A toy's reduction gearbox has two places for a compound gear, each on a fixed 2 mm steel shaft. 200,000 gears are needed a year.

All teeth are module 0.5, 20°. Neighbouring pinions have a profile shift of +0.3, neighbouring wheels −0.3. Axial positions are in mm from the housing boss at the gear's input end; the opposite boss is at 7.6.

| | Place A | Place B |
|---|---|---|
| Driven by | 8 teeth, 10 mm away, from −0.2 to 7.7 | 10 teeth, 10.5 mm away, from −0.3 to 4.9 |
| Drives | 30 teeth, 10 mm away, from 2.7 to 4.7 | 34 teeth, 11 mm away, from 3.8 to 6.6; it can shift 0.9 farther |
| Speed | 1,550 rpm | 161 rpm |

In place B the driver is one piece with a 30-tooth wheel, from −2.3 to −0.3, whose teeth pass within 2.7 mm of the gear's axis; this piece can shift 0.2 either way. On the driven wheel's axis sits a disc 13 mm across, from 2.6 to 3.8. In place B the driven wheel can take 0.1 N m. The gears are greased once and must run quietly.

Centre distances settle the teeth. Place A needs 40 − 8 = 32 and 40 − 30 = 10; place B needs 42 − 10 = 32 and 44 − 34 = 10. One moulding therefore serves both places, and nobody can mix them up.

Acetal runs on steel with little wear and needs no bush. The bore is 2.1 mm, for 0.1 mm of play.

The wheel is 2 mm wide and sits at the input end. The 10-tooth pinion is 5.2 mm long because in place B its partner can move out to 7.5 mm. The whole is 7.2 mm long, which leaves 0.4 mm of end play.

The pinion is shifted by +0.3 to thicken its roots, and the wheel by −0.3 to keep the centres. The heaviest tooth load is 100 N mm/8.5 mm = 12 N, in place B.

A pin gate on the wheel's face at the input end, 4 mm from the axis, keeps the scar off the teeth and the bore. In place B the driver's 30-tooth wheel passes 0.5 mm from that face, and only 0.1 mm when both gears use up their end play, so a scar that stood proud could tick on its teeth. The gate therefore sits in a pocket in the face, 2 mm across and 0.6 mm deep, which leaves 1.4 mm of the wheel behind it.

CAD program (CadQuery, mm):

```python
"""Large gear. Wheel and pinion meet at z = 0. The input end is up, and its boss is at z = 2.2 with the end play shared."""

import math
import cadquery as cq

MODULE, SHIFT, BACKLASH = 0.5, 0.3, 0.05
STAGES = ((8, 32), (10, 30), (10, 32), (10, 34))  # pinion and wheel, from the motor to the crank
GEAR_W = 2
PINION_W = 5.2
SHAFT_D = 2
GATE, GATE_POCKET_D, GATE_POCKET_DEPTH = (4, 0), 2, 0.6  # in the wheel's face at the input end; the scar of the gate lies sunk in the pocket


def tan(degrees):
    return math.tan(math.radians(degrees))


def polar(r, degrees):
    return (r * math.cos(math.radians(degrees)), r * math.sin(math.radians(degrees)))


def teeth(count, shift):
    """The outline of an involute spur gear, 20 degrees, with a tooth on +x."""
    pitch = MODULE * count / 2
    base, foot, tip = pitch * math.cos(math.radians(20)), pitch - MODULE * (1.25 - shift), pitch + MODULE * (1 + shift)
    middle = (base + tip) / 2

    def half(r):
        involute = [math.tan(a) - a for a in (math.radians(20), math.acos(min(base / r, 1)))]
        return math.degrees((MODULE * (math.pi / 2 + 2 * shift * tan(20)) - BACKLASH) / (2 * pitch) + involute[0] - involute[1])

    outline = cq.Workplane("XY").moveTo(*polar(foot, half(foot) - 360 / count))
    for i in range(count):
        angle = 360 * i / count
        outline = (
            outline.lineTo(*polar(foot, angle - half(foot)))
            .lineTo(*polar(base, angle - half(base)))
            .threePointArc(polar(middle, angle - half(middle)), polar(tip, angle - half(tip)))
            .lineTo(*polar(tip, angle + half(tip)))
            .threePointArc(polar(middle, angle + half(middle)), polar(base, angle + half(base)))
            .lineTo(*polar(foot, angle + half(foot)))
        )
    return outline.close()


stage = 0

wheel = teeth(STAGES[stage][1], -SHIFT).extrude(GEAR_W)
pinion = teeth(STAGES[stage + 1][0], SHIFT).extrude(-PINION_W)

result = (
    wheel.union(pinion)
    .faces(">Z")
    .workplane(origin=(0, 0, GEAR_W))
    .hole(SHAFT_D + 0.1)
    .faces(">Z")
    .workplane(origin=(0, 0, GEAR_W))
    .moveTo(*GATE)
    .circle(GATE_POCKET_D / 2)
    .cutBlind(-GATE_POCKET_DEPTH, taper=10)
)
```
